Three of these bring the drive's current into a servo motor, from a plug on top to a circuit board inside. Datum: the point where the plug's axis, pointing up, crosses the axis of the board's hole, pointing forward.

- Plug: takes a round pin of 1.2, with its tip 14.5 up.
- Socket moulding: bore 1.24, lower end 1.8 up. The contact enters from below and must stop there by itself.
- Board: faces 4.6 and 6.2 forward, hole 1.4; soldered from the near face.
- 5.4 A rms, 16.9 A for short peaks, 200 V.
- Resin is poured round the inner end afterwards; about 100 °C.
- Repeated plugging must not wear it out.

Need: 90,000 a year.

The plug asks for a round 1.2 pin and the board for a round tail, so one piece of wire can be both, with no joint between. Brass C260 bends well and solders well. Its 1.13 mm² carries 5.4 A at 4.8 A/mm².

The wire is bent square once, at a centreline radius of 1.8. The bend then begins exactly at the lower end of the socket's bore and is meant to stop the contact there, without a collar or separate stop. As drawn, it doesn't stop at the right height by itself, which the socket needs: the bore's play of 0.04 lets the inside of the bend, of radius 1.2, in by up to √(1.2² − 1.16²) = 0.3. Tip and tail then sit 0.3 high, and the tail has only 0.1 of play all round in the board's hole. So the bend must begin lower, by as much as it goes in: `TAIL_R` must become 2.15, with the socket left as it is. The inside of the bend, then of radius 1.55, goes in by √(1.55² − 1.51²) = 0.35 and stops with tip and tail at their heights. A play of 0.02 or 0.06 instead of 0.04 shifts them by about 0.1, which the chamfer on the tail takes up. Until that is changed, the tails must be drawn down to their height with a gauge before they enter the board; the solder then holds them there.

The tail is 6.7 long, so it passes right through the board and stands 0.5 beyond it. Both ends have a 0.24 chamfer, which leads one into the plug and the other into the board's hole. Gold plating keeps the contact resistance low over repeated plugging.

The model, in build123d:

```python
"""Phase contact."""

import functools
from build123d import *

FRONT_L = 15.5
FRAME_L = 62
RING_L = 8
Z_FRAME = FRONT_L
Z_RING = Z_FRAME + FRAME_L
STACK = 48
Z_STACK = 21.5
OUTER_CHEEK = (15.6, STACK + 11, 5)
Z_MIDDLE = Z_STACK + STACK / 2
Z_LINK = Z_MIDDLE + OUTER_CHEEK[1] / 2
WAY_AHEAD = 0.3
CONTACT_D = 1.2
PHASE_TOP = 38
TAIL_Y = 23.5
TAIL_R = 1.8
TAIL_PROUD = 0.5
Z_CONTACT = Z_RING + RING_L / 2 - WAY_AHEAD
PHASE_LEG, PHASE_TAIL = PHASE_TOP - TAIL_Y, Z_CONTACT - Z_LINK + TAIL_PROUD


@functools.cache
def make_phase_contact():
    """A right-angle pin from the socket into the connection board."""
    with BuildPart() as contact:
        with BuildLine(Plane.YZ):
            FilletPolyline((0, PHASE_LEG), (0, 0), (PHASE_TAIL, 0), radius=TAIL_R)
        with BuildSketch(Plane.XY.offset(PHASE_LEG)):
            Circle(CONTACT_D / 2)
        sweep()
        ends = contact.faces().filter_by(GeomType.PLANE)
        chamfer([face.edge() for face in ends], CONTACT_D / 5)
    return contact.part


result = make_phase_contact()
```
